This cover closes and cools the drive on top of a servo motor, indoors at up to 40 °C, 10,000 a year. With the midpoint between the front screws on the base's underside as datum (x, y rearward, mm), the base is 76.4 wide from y = -2.7 to 96.2, with its rear corners cut off by 7.4 at 45 degrees, and gives off its heat at bare wall tops 11 high, 2 wide, along x = ±37 between M3 threads at (±35.5, 0) and (±35.5, 64). Two ridges run back under the base from its front edge, 2 deep near x = ±30 and sloping up to x = ±26 and toward the sides. Connectors pass through, 26 high: 35.4 x 10.4 across at (3.1, 14.5) and lengthwise at (12.3, 41), 17.9 x 10.4 lengthwise at (12.3, 68) (these three end in ears 3.3 long and 7.4 wide, flush with the rear side of the first and the +x side of the other two), 6 x 17.4 at (-17.9, 13.7), and 28.4 x 10.6 at (0, 89.6), 28.5 high; two 16-step dials, 4.2 across, at (-19.1, 37.5) and (-19.1, 50.3), and a USB-C socket at (-19.1, 60.5), lie just under 24.

Heat has to leave through this part, and it has many openings and fins, so it is die cast in A380. Along each side a ledge comes down to 11 mm and lies on the base's bare wall. A film of thermal compound fills the joint. Nine fins at 9.4 mm pitch stand 13 mm out at the rear, where no connector needs the room.

The roof is at 24 mm: the connectors stand 2 mm or more proud for their plugs, while the dials and USB socket stay just below it. The connectors' windows leave 0.4 mm a side. Sixteen ticks ring each dial.

Walls are 1.5 mm at the lower edge and the roof is 2 mm. The outside drafts by 1 degree and the inside by 2.1, so the walls thicken toward the roof and the core releases. The four screws sit in recesses 3.5 mm deep, open to the side, over posts with 3.4 mm holes.

The model, in build123d:

```python
"""Drive cover. Here y runs rearward from the motor's flange face, so the brief's datum is at y = 28; z = 0 is the base's underside."""

from functools import cache
from math import radians, tan
from build123d import *

frame = 80
housing_end = 94
shield_end = 111
fin_pitch, fin_count, fin_root, outer_fin, fin_draft, fin_edge_r = 9.4, 9, 2.3, 3.6, 2, 0.4
m3_clear = 3.4
neck_at = (housing_end + shield_end) / 2
drive_front, drive_step, drive_back, drive_fin_end = 23.5, 117.5, 126, 139
drive_h, drive_step_h, drive_corner_r, drive_edge_r = 24, 6, 3, 1
drive_wall, drive_roof, drive_draft, inner_draft, window_draft = 1.5, 2, 1, 2.1, 3
rail, rail_r = [(26, 0), (29.5, -2), (31, -2), (frame / 2, 0)], 2
drive_screws = [(sx * 35.5, y) for sx in (-1, 1) for y in (28, 92)]
recess_r = 4.4
recess_depth = 3.5
recess_edge_r = 1.2
post_seat = 11
ledge_x = 35.5  # the base's side walls carry its heat to the ledges of this cover
header_pitch = 3.5
header_w = 10.4
ear_len = 3.3
ear_w = 7.4
window_play = 0.4
io_header, bus_header, sto_header = (3.1, 42.5, 0, 8), (12.3, 69, -90, 8), (12.3, 96, -90, 3)  # x, y, turn, columns
battery_at = (-17.9, 41.7)
battery_w = 6
battery_len = 17.4
setup_x, dial_y, usb_y = -19.1, (65.5, 78.3), 88.5
dial_hole = 4.8
dial_steps = 16
usb_slot = (10.6, 5)
power_at = (0, 117.6)
power_w = 28.4
power_len = 10.6
LOW = (Align.CENTER, Align.CENTER, Align.MIN)


def slope(degrees):
    return tan(radians(degrees))


def level(z):
    return Plane.XY.offset(z)


def fin_gaps(root, tip, edge):
    """The gaps between the cooling fins, as a sketch across x and along the motor."""
    lean = (tip - root) * slope(fin_draft)
    middles = [(k - fin_count // 2) * fin_pitch for k in range(1, fin_count - 1)]
    lefts = [-edge + outer_fin] + [x + fin_root / 2 for x in middles]
    rights = [x - fin_root / 2 for x in middles] + [edge - outer_fin]
    with BuildSketch(mode=Mode.PRIVATE) as gaps:
        for x0, x1 in zip(lefts, rights):
            Polygon((x0, root), (x1, root), (x1 + lean, tip), (x0 - lean, tip), align=None)
        fillet(gaps.vertices().group_by(Axis.Y)[0], 0.8)
    return gaps.sketch


def drive_plan(inset=0):
    """The drive's outline at its lower edge, with the rear corners cut off."""
    half, front, back = frame / 2 - inset, drive_front + inset, drive_back - inset
    side = drive_step - inset * slope(22.5)
    corners = [(half, front), (half, side), (half - back + side, back)]
    with BuildSketch(mode=Mode.PRIVATE) as plan:
        Polygon(*corners, *[(-x, y) for x, y in reversed(corners)], align=None)
        fillet(plan.vertices().group_by(Axis.Y)[0], drive_corner_r - inset)
    return plan.sketch


def rails(y0, y1):
    """The two ridges along the drive's underside."""
    with BuildPart(mode=Mode.PRIVATE) as both:
        with BuildSketch(Plane.XZ.offset(-y1)) as section:
            Polygon(*rail, align=None)
            fillet(section.vertices().group_by(Axis.Y)[0], rail_r)
            mirror(about=Plane.YZ)
        extrude(amount=y1 - y0, dir=(0, -1, 0))
    return both.part


def header_plan(columns, play=0):
    length = columns * header_pitch + 0.8
    with BuildSketch(mode=Mode.PRIVATE) as plan:
        Rectangle(length + 2 * play, header_w + 2 * play)
        with Locations((0, (header_w - ear_w) / 2)):
            Rectangle(length + 2 * ear_len + 2 * play, ear_w + 2 * play)
    return plan.sketch


@cache
def port_windows():
    """All that opens through the cover's roof, drafted from below."""
    with BuildPart(mode=Mode.PRIVATE) as windows:
        with BuildSketch(level(drive_h - drive_roof)):
            for x, y, turn, columns in (io_header, bus_header, sto_header):
                with Locations(Location((x, y), turn)):
                    add(header_plan(columns, window_play))
            with Locations(battery_at):
                Rectangle(battery_w + 2 * window_play, battery_len + 2 * window_play)
            with Locations(power_at):
                RectangleRounded(power_w + 2 * window_play, power_len + 2 * window_play, 0.5)
            with Locations((setup_x, usb_y)):
                SlotOverall(*usb_slot)
            with Locations(*[(setup_x, y) for y in dial_y]):
                Circle(dial_hole / 2)
            offset(amount=drive_roof * slope(window_draft), kind=Kind.INTERSECTION)
        extrude(amount=drive_roof, taper=window_draft)
    return windows.part


def side_strips(inside):
    """Along each side of the drive, from the front screw to the rear one."""
    (_, front), (_, back) = drive_screws[:2]
    with BuildSketch(mode=Mode.PRIVATE) as strips:
        with Locations((0, (front + back) / 2)), GridLocations(2 * inside + 6, 1, 2, 1):
            Rectangle(6, back - front)
    return strips.sketch


@cache
def drive_room():
    """The hollow of the cover, less its four screw posts and the two ledges between them."""
    roof = drive_h - drive_roof
    with BuildPart(mode=Mode.PRIVATE) as room:
        extrude(drive_plan(drive_wall), amount=roof, taper=inner_draft)
        with Locations(*drive_screws):
            with Locations((0, 0, post_seat)):
                Cone(3.9, 4.5, roof - post_seat, align=LOW, mode=Mode.SUBTRACT)
            with Locations((0, 0, roof - recess_depth)):
                Cone(recess_r + 1.6, recess_r + 1.9, recess_depth, align=LOW, mode=Mode.SUBTRACT)
        with BuildSketch(level(post_seat)):
            add(side_strips(ledge_x + 0.2))
        extrude(amount=roof - post_seat, taper=-inner_draft, mode=Mode.SUBTRACT)
    return room.part


@cache
def cast_drive_cover():
    floor = drive_h - recess_depth
    with BuildPart() as cover:
        with BuildSketch() as plan:
            with Locations((0, drive_front)):
                Rectangle(frame, drive_fin_end - drive_front, align=(Align.CENTER, Align.MIN))
            fillet(plan.vertices().group_by(Axis.Y)[0], drive_corner_r)
            fillet(plan.vertices().group_by(Axis.Y)[-1], 1.6)
        extrude(amount=drive_h, taper=drive_draft)
        with BuildSketch(level(floor)) as recesses:
            for x, y in drive_screws:
                with Locations((x + (5 if x > 0 else -5), y - 5 * (y < neck_at / 2))):
                    RectangleRounded(10 + 2 * recess_r, 2 * recess_r + 10 * (y < neck_at / 2), recess_r - 0.01)
        extrude(amount=recess_depth, taper=-5, mode=Mode.SUBTRACT)
        outside = lambda p: abs(p.X) > frame / 2 - 0.5 or p.Y < drive_front + 0.5
        fillet([e for e in cover.edges().filter_by_position(Axis.Z, floor + 1, drive_h - 1) if outside(e.center())], recess_edge_r)
        fillet(cover.faces().sort_by(Axis.Z)[-1].edges(), drive_edge_r)
        with BuildSketch(level(drive_step_h)):
            add(fin_gaps(drive_back, drive_fin_end + 1, frame / 2 + 0.2))
        extrude(amount=drive_h, taper=-0.8, mode=Mode.SUBTRACT)
        fillet([e for e in cover.edges(Select.LAST).group_by(Axis.Z)[-1].filter_by(Axis.X) if e.center().Y < drive_back], fin_edge_r)
        with BuildPart(mode=Mode.PRIVATE) as step:  # the fins end above the lower edge
            with Locations((0, drive_step, 0)):
                Box(2 * frame, frame, drive_step_h, align=(Align.CENTER, Align.MIN, Align.MIN))
            with BuildSketch(level(drive_step_h)):
                add(drive_plan(-0.25))
            extrude(amount=drive_step_h, dir=(0, 0, -1), taper=2.2, mode=Mode.SUBTRACT)
        add(step.part, mode=Mode.SUBTRACT)
        with BuildPart(mode=Mode.PRIVATE) as feet:  # the front wall closes the ends of the base's ridges
            add(rails(drive_front, drive_front + drive_wall))
            extrude(drive_plan(), amount=3, dir=(0, 0, -1), mode=Mode.INTERSECT)
        add(feet.part)
        add(drive_room(), mode=Mode.SUBTRACT)
        add(port_windows(), mode=Mode.SUBTRACT)
        with BuildSketch(level(drive_h)):  # a tick for each step of the address dials
            with Locations(*[(setup_x, y) for y in dial_y]), PolarLocations(4.2, dial_steps):
                Rectangle(1.3, 0.5)
        extrude(amount=-0.2, mode=Mode.SUBTRACT)
    return cover.part


with BuildPart() as cover:
    add(cast_drive_cover())
    with Locations(*drive_screws):
        with Locations((0, 0, post_seat)):
            Cylinder(m3_clear / 2, drive_h, align=LOW, mode=Mode.SUBTRACT)

result = cover.part
```
